A push button at the front of the pump releases a swinging tube holder. This pin joins the two. Measure from the rear face of the pump's front wall, to the rear.

The pin slides in a 4.1 mm bore through the wall. The button's back is at -13 and has an M3 thread 4.8 mm deep. Pressing moves it 4.2 mm to the rear, and a spring returns it with 3 to 8 N; the pin must then stop on the wall.

The holder's cheek swings past between 0.3 and 3.3 in its middle place, and can shift 0.3 mm to the front or rear. It has a 7.6 mm hole, with a 5.2 mm slot leading out of it. At rest the pin locks the hole; pressed, it lets the cheek go by. When the holder is swung shut, a 30 degree ramp, whose edge reaches to 0.7, must lift the pin without a press.

Stretched tubes push it sideways with up to 15 N. The pin goes in from the rear. 300 a year.

The hole and slot ask for a pin with two diameters: a head that locks and a stem that passes. It is turned from stainless bar, since it runs without grease and plain steel could rust.

The 7 mm head fills the 7.6 mm hole and is 3 mm thick, so 2.7 mm of it stand in the cheek, 1.4 mm of that at full diameter. Pressed, its underside stands at 4.2 mm, 0.9 mm past the cheek (0.6 mm if the holder has shifted to the rear), and the 4 mm stem runs out through the slot. Released, the same underside lands on the wall and is the button's stop.

The rim under the head is coned over 1.2 mm, at 45 degrees. With the holder in its middle place the ramp's edge reaches only 0.7 mm, but with the holder shifted to the rear it reaches 1.0 mm. For a 0.9 mm cone that is 0.1 mm too high: the edge would butt on the head's straight side and the holder wouldn't shut without a press. Below the 1.2 mm cone it has 0.2 mm to spare, so it slips below the rim and lifts the pin.

A steeper cone would leave a broader underside, but it needs a harder push and could jam the pin, which runs dry. At 45 degrees the underside is 4.6 mm across. It lands on a ring 0.25 mm wide round the bore, whose edge may be broken by 0.1 mm at most: 8 N on the 2.1 mm2 that are left is about 4 MPa. While the holder swings shut, the underside can sink 0.3 mm into the 5.2 mm slot, and the cone then rides on the slot's edges.

The stem is 13 mm long, up to the button's back, and ends in a short M3 thread with a relief. A 2.5 mm hexagon socket in the head tightens it from the rear. The side load is small: 15 N at 1.8 mm gives about 4 MPa in the stem.

CAD program (FreeCAD, mm):

```python
"""Latch pin. z runs to the rear from the button's back, so the rear face of the pump's front wall is at z = 13."""

import math
import FreeCAD as App
import Part
from FreeCAD import Vector

pump_front_y = (22, 40)
button_y = (19, 27)
latch_head = (7, 3)
latch_stem = 4
latch_cone = 1.2  # high and wide; the ramp's edge reaches 1.0 when the holder has shifted to the rear
latch_key = (2.5, 2)


def turned(profile):
    """The solid that a profile of (radius, z) sweeps about z."""
    points = [Vector(r, 0, z) for r, z in profile]
    face = Part.Face(Part.makePolygon(points + points[:1]))
    return face.revolve(Vector(0, 0, 0), Vector(0, 0, 1), 360)


def keyed(shape, top, across, depth, pilot_depth):
    """A hexagon socket for a key, broached into its drilled hole."""
    pilot = Part.makeCylinder((across + 0.1) / 2, pilot_depth, Vector(0, 0, top - pilot_depth))
    socket = hex_face(across, top - depth).extrude(Vector(0, 0, depth))
    return shape.cut(pilot).cut(socket).removeSplitter()


def hex_face(across, z):
    r = across / math.sqrt(3)
    corners = [Vector(r * math.cos(math.radians(60 * k)), r * math.sin(math.radians(60 * k)), z) for k in range(6)]
    return Part.Face(Part.makePolygon(corners + corners[:1]))


stem, (d, t) = pump_front_y[1] - button_y[1], latch_head
part = turned([(0, stem + t), (d / 2 - 0.4, stem + t), (d / 2, stem + t - 0.4), (d / 2, stem + latch_cone), (d / 2 - latch_cone, stem),
               (latch_stem / 2, stem), (latch_stem / 2, 0), (1.1, 0), (1.1, -1.1), (1.5, -1.1), (1.5, -3.6), (1.1, -4), (0, -4)])
part = keyed(part, stem + t, *latch_key, latch_key[1] + 0.6)

result = part
Part.show(result)
```
